A robot wrist's oil-filled gear room, 86 mm in bore, needs a cover on its outer face. The housing ends there in half an octagon, about 101 mm across flats, and runs on behind it as a beam of the same height. Measured from that face on the bore's axis, a ring gear of 84 mm turns 6 mm below it. On the gear lies a 22 mm washer, 1.6 mm thick, under an M5 screw whose head stands 0.6 mm above the face. Oil must be filled, drained and seen through the cover, with bought M10x1 plugs and an M16x1.5 sight glass. Welding spatter and dust reach it, and it carries no load but the oil's. 1,500 a year are needed.

A round spigot with a seal makes this a lathe job, in 6061-T6, with eight facets milled afterwards: five follow the housing's end, and three lie on the flat side of its beam.

The flange is 5 mm thick and the spigot 5 mm deep, so the spigot ends 1 mm from the turning gear. An O-ring of 2 mm cord lies in a groove in the spigot and seals against the bore. The screw head needs more room: a recess of 25 mm, 6.5 mm deep, clears it by 0.9 mm and leaves 3.5 mm of cover outside.

Plugs and glass are threaded through the full 10 mm of flange and spigot, outside the recess. The filler sits above the axis and the drain straight below it, 33 mm down, which leaves 3.4 mm of wall between its thread and the seal's groove. The drain's lower edge is 37.5 mm under the axis and the room's floor 43 mm, so with the forearm level 5.5 mm of oil stays behind; with the drain only 22 mm down it would be 16.5 mm. To let the rest out, the forearm is then rolled a quarter turn, until the cover faces down.

Eight countersunk M3 screws lie on a 92 mm circle and point at the octagon's corners. There about 4 mm is left outside each head; at the flats it would be 1 mm.

CAD program (CadQuery, mm):

```python
"""Wrist cover. Z is the bore's axis: the housing's outer face lies at z = -99, the spigot points to +Z, and up on the robot is -Y."""

import math
import cadquery as cq

LEAD = 0.5
COVER_PLAY = 0.14
GROOVE_W, GROOVE_DEPTH = 2.7, 1.6  # squeezes an O-ring of 2 mm cord by 20%
WRIST_R = 51
WRIST_OUT_Y = -99
FACET_R = 14
J5_ROOM_D = 86
CLEARANCE = {3: 3.4}


def octagon(half, flat):
    return [(half, -flat), (half, flat), (flat, half), (-flat, half), (-half, flat), (-half, -flat), (-flat, -half), (flat, -half)]


def ring_groove(d, z):
    """The groove for an O-ring in a spigot that enters a bore d."""
    root = d - 2 * GROOVE_DEPTH
    return (
        cq.Workplane("XY", origin=(0, 0, z - GROOVE_W / 2))
        .circle(root / 2 + 2)
        .circle(root / 2)
        .extrude(GROOVE_W)
    )


WRIST_GLASS, WRIST_PLUGS = (-12, -25), [(0, 33), (16, -27)]  # the drain, low in the room, and the filler
WRIST_COVER_HALF = WRIST_R - 0.5

flange = (
    cq.Workplane("XY", origin=(0, 0, WRIST_OUT_Y - 5))
    .polyline(octagon(WRIST_COVER_HALF, WRIST_COVER_HALF * math.tan(math.pi / 8)))
    .close()
    .extrude(5)
    .edges("|Z")
    .fillet(FACET_R)
)

spigot = (
    cq.Workplane("XY", origin=(0, 0, WRIST_OUT_Y))
    .circle((J5_ROOM_D - COVER_PLAY) / 2)
    .extrude(5)
    .faces(">Z")
    .chamfer(LEAD)
    .cut(ring_groove(J5_ROOM_D, WRIST_OUT_Y + 2.3))
)

result = (
    flange.union(spigot)
    # cover screws
    .faces("<Z")
    .workplane(origin=(0, 0, 0))
    .polarArray(92 / 2, 22.5, 360, 8)
    .cskHole(CLEARANCE[3], 2.24 * 3, 90)
    # screw room
    .faces(">Z")
    .workplane(origin=(0, 0, 0))
    .hole(25, 6.5)
    # sight glass
    .faces(">Z")
    .workplane(origin=(0, 0, 0))
    .pushPoints([WRIST_GLASS])
    .hole(16)
    # oil port
    .faces(">Z")
    .workplane(origin=(0, 0, 0))
    .pushPoints(WRIST_PLUGS)
    .hole(10)
)
```
